A polycarbonate door hangs on a polycarbonate camera case by one pin, which we need designed. Measured from the outer face of the first door lug, the pin passes:

- door lug, 0 to 4 mm, hole 2.02 to 2.085
- case lug, 4.3 to 12.3, hole 2.2
- case lug, 37.7 to 45.7, hole 2.2
- door lug, 46 to 50, hole 2.02 to 2.085

The pin must turn with the door, never creep out, and end flush at both sides. It goes in from the first lug, after the door is in place. A sealing gasket pushes the door off with about 50 N at the hinge. Polycarbonate cracks under lasting hoop stress, and the hinge is rinsed in seawater. 100,000 a year.

Strength is no problem: 25 N at each pair of lugs on 3.1 mm² is 8 MPa in shear. Holding the pin without cracking a lug is what matters.

I take 2 mm stainless 316 wire, 50 mm long. The plain shank slides through every hole, even the smallest at 2.02. Only a 3 mm knurl, 0.5 mm from the trailing end, grips, and it enters the first lug last. Its crests stand at 2.14 mm, so they bite by 0.055 to 0.12 on the diameter across the hole's band. Separate crests displace far less plastic than a plain pin of that size, which keeps the hoop stress down.

Both ends have a 0.3 mm chamfer to find the next hole. The pin is cut, pointed and knurled from wire, with no turning.

The model, in CadQuery:

```python
"""Hinge pin."""

import cadquery as cq

door_knuckle_y = 23
door_knuckle_w = 4
pin_d = 2
pin_point = 0.3
knurl_rise, knurl_l = 0.14, 3  # straight knurls of 0.3 pitch, drawn at their crests: only these bite, spreading a hole by 0.014
hinge_pin_l = 2 * door_knuckle_y + door_knuckle_w
hinge_knurl_z = 0.5
length = hinge_pin_l
knurl_z = hinge_knurl_z

rod = cq.Workplane("XY").circle(pin_d / 2).extrude(length).edges("%CIRCLE").chamfer(pin_point)
knurl = cq.Workplane("XY", origin=(0, 0, knurl_z)).circle((pin_d + knurl_rise) / 2).extrude(knurl_l)

result = rod.union(knurl)
```
